Along each side of the machine a 4 mm steel shelf overhangs the track by 209 mm from the chassis wall. Its outer edge needs stiffening, because the hood's side sheet stands right on it and the electrical units are screwed to it further in.

Take the shelf's rear outer corner as datum. An upright leg, 30 mm wide, stands under the first 40 mm. The part runs forward from the leg under the outer edge for 850 mm, up to the deck. The track's tread passes 95 mm below the shelf's underside and throws mud upward.

Hood and electrics weigh on it with about 300 N, spread along the length; allow double for rough ground. 300 pieces a year.

A 30 x 30 x 2 mm box tube in S235, sawn square to 850 mm, is enough.

Taken as a beam resting on its ends, it carries 600 N spread over 850 mm. That bends it with 64 N·m; over 1.86 cm³ the stress is 34 MPa, and it sags 0.8 mm between its ends. The shelf it is welded to stiffens it further. Only the rear end has a leg; the front end is held up by the shelf, which is welded to the deck and the chassis wall. Even alone, the shelf would carry the 600 N at the edge of its 209 mm overhang: 125 N·m over 2.27 cm³ is 55 MPa.

The 30 mm width matches the leg, so the two join flush. The tube's outer face lies in line with the shelf's edge, directly under the hood's side sheet, so the hood's weight does not twist the shelf.

At 30 mm deep it leaves 65 mm above the tread for the track to move and shed mud. A closed tube also offers no ledge for mud, as an angle would. The leg shuts its rear end. Under the deck the sawn front end would let in mud and water, which would rust the tube from inside, so a push-in plastic cap for 30 x 30 x 2 mm tube closes it, fitted after painting.

The model, in OpenSCAD:

```openscad
// Side rail. z = 0 is its front end, at the deck, and z runs to the rear, toward the leg; the section is centred on x = y = 0.

$fn = 96;

DECK_REAR = 315;
TUB_REAR = 1165;
RAIL = 30;
RAIL_WALL = 2;

length = TUB_REAR - DECK_REAR;

module centred(w, h, r) {
    offset(r = r)
        square([w - 2 * r, h - 2 * r], center = true);
}

module box_section(w, h, wall) {
    difference() {
        centred(w, h, 1.5 * wall);
        centred(w - 2 * wall, h - 2 * wall, wall / 2);
    }
}

// after painting, a push-in plastic cap closes the end at z = 0
linear_extrude(height = length)
    box_section(RAIL, RAIL, RAIL_WALL);
```
